Inside a patrol robot's camera globe, of 157 mm inner radius, this part turns with the pan spindle and carries the tilting cameras. From the globe's centre, with y to the back and z up, the spindle's flange faces down at z 69, with a 20 mm spigot 3 mm long and four M4 threads on a 32 mm circle. The tilt axis is level at y −70, z 28. On it swings a cradle 124 mm wide, from 30 degrees down to 45 up, between a NEMA 17 motor (54 mm long, 22 mm pilot, M3 on a 31 mm square, 0.4 N m peak) and a 16 by 5 mm ball bearing; a tail 8 mm thick reaches 34 mm back from the axis at the bearing's end. An infrared lamp, 72 by 40 mm, with two M3 threads 44 mm apart, looks ahead from y −50, z −75. We need 60 a year.

Plate, two arms, lamp seat and stops point in different directions, so I print them as one piece in PA12. At 60 a year that beats machining or a mould.

An 8 mm plate screws under the spindle. The arms, also 8 mm, stand 126 mm apart and leave the cradle 1 mm on each side. I shift them 20 mm away from the motor. Centred, the motor's far corner would lie √(125² + 91² + 49²) = 162 mm from the globe's centre, outside the 157 mm wall; shifted, it lies at 147 mm.

A 4 mm wall for the lamp ties the arms together below. Two 8 mm pins, 30 mm from the tilt axis, stop the cradle's tail 3 degrees past each end of travel; at peak torque they take 0.4 / 0.03 = 13 N.

The bearing is bonded into a 16.3 mm seat. The motor's screws go in from inside, so the opposite arm has 6.4 mm holes for the driver.

CAD program (CadQuery, mm):

```python
"""Pan platform."""

import math
import cadquery as cq

BEARING_BORE = 20
SPINDLE_SCREW_R = 16
TILT_AT = (-20, -70, 28)  # ahead of the pan axis, so that the lenses look up past the front edge of the robot's head, above the globe
ARM_IN, ARM_OUT, ARM_W, YOKE_W, YOKE_LOW, YOKE_TOP = 63, 71, 70, 48, 61, 69
NEMA_HOLES = 31
NEMA_PILOT = 22
MOTOR_SINK = 3.5
PIVOT_D = 16
PIVOT_W = 5
SHELF_T = 4
IR_H = 40
IR_Y = -50
IR_Z = -75
TILT_RANGE = [-30, 45]
STOP_R, STOP_D, STOP_SPARE = 30, 8, 3  # the tilt stops stand a few degrees past the range

TILT_SEAT_D = PIVOT_D + 0.3  # a 625 bearing is bonded in
STOP_BEYOND = STOP_SPARE + math.degrees(math.asin(STOP_D / STOP_R))
STOP_ANGLES = [math.radians(-end - math.copysign(STOP_BEYOND, end)) for end in TILT_RANGE]
TILT_STOPS = [(STOP_R * math.cos(a), STOP_R * math.sin(a)) for a in STOP_ANGLES]
IR_HOLES = [(-22, 0), (22, 0)]

x, y, z = TILT_AT
low, wall = IR_Z - IR_H / 2, ARM_OUT - ARM_IN

yoke = (
    cq.Workplane("XY", origin=(0, 0, YOKE_LOW))
    .center(x, 0)
    .rect(2 * ARM_OUT, YOKE_W)
    .extrude(YOKE_TOP - YOKE_LOW)
)
arm = (
    cq.Workplane("YZ", origin=(x + ARM_IN, 0, 0))
    .polyline([
        (YOKE_W / 2, YOKE_LOW),
        (YOKE_W / 2, YOKE_TOP),
        (-YOKE_W / 2, YOKE_TOP),
        (y, YOKE_LOW),
        (y, 0),
        (IR_Y, low),
        (IR_Y + 2 * wall, low),
        (-YOKE_W / 2, 0),
    ])
    .close()
    .extrude(wall)
    .moveTo(y, z)
    .circle(ARM_W / 2)
    .extrude(wall)
)
platform = yoke.union(arm).union(arm.translate((-ARM_IN - ARM_OUT, 0, 0)))

# The lamp's wall ties the arms together
lamp_wall = cq.Workplane("XY").box(2 * ARM_OUT, SHELF_T, IR_H).translate((x, IR_Y + SHELF_T / 2, IR_Z))
ir_seat = cq.Workplane("XZ", origin=(0, IR_Y, IR_Z))
platform = (
    platform.union(lamp_wall)
    .cut(ir_seat.pushPoints(IR_HOLES).circle(3.6 / 2).extrude(-SHELF_T))
    .cut(ir_seat.circle(10 / 2).extrude(-SHELF_T))
)

spindle = cq.Workplane("XY", origin=(0, 0, YOKE_LOW))
platform = (
    platform
    .cut(spindle.circle((BEARING_BORE + 0.3) / 2).extrude(YOKE_TOP - YOKE_LOW))
    .cut(spindle.polarArray(SPINDLE_SCREW_R, 45, 360, 4).circle(4.6 / 2).extrude(YOKE_TOP - YOKE_LOW))
)

stops = (
    cq.Workplane("YZ", origin=(x - ARM_IN, y, z))
    .pushPoints(TILT_STOPS)
    .circle(STOP_D / 2)
    .extrude(STOP_D)
)
platform = platform.union(stops)

motor = cq.Workplane("YZ", origin=(x + ARM_IN, y, z))
platform = (
    platform
    .cut(motor.circle(NEMA_PILOT / 2 + 0.15).extrude(wall))
    .cut(motor.rarray(NEMA_HOLES, NEMA_HOLES, 2, 2).circle(1.8).extrude(wall))
    .cut(
        motor.workplane(offset=MOTOR_SINK)
        .rarray(NEMA_HOLES, NEMA_HOLES, 2, 2)
        .circle(3.2)
        .extrude(-2 * ARM_OUT)  # the driver's way through the other arm
    )
)

result = (
    platform
    .copyWorkplane(cq.Workplane("YZ", origin=(x - ARM_IN, 0, 0)))
    .pushPoints([(y, z)])
    .cboreHole(2 * 6, TILT_SEAT_D, PIVOT_W, wall)
)
```
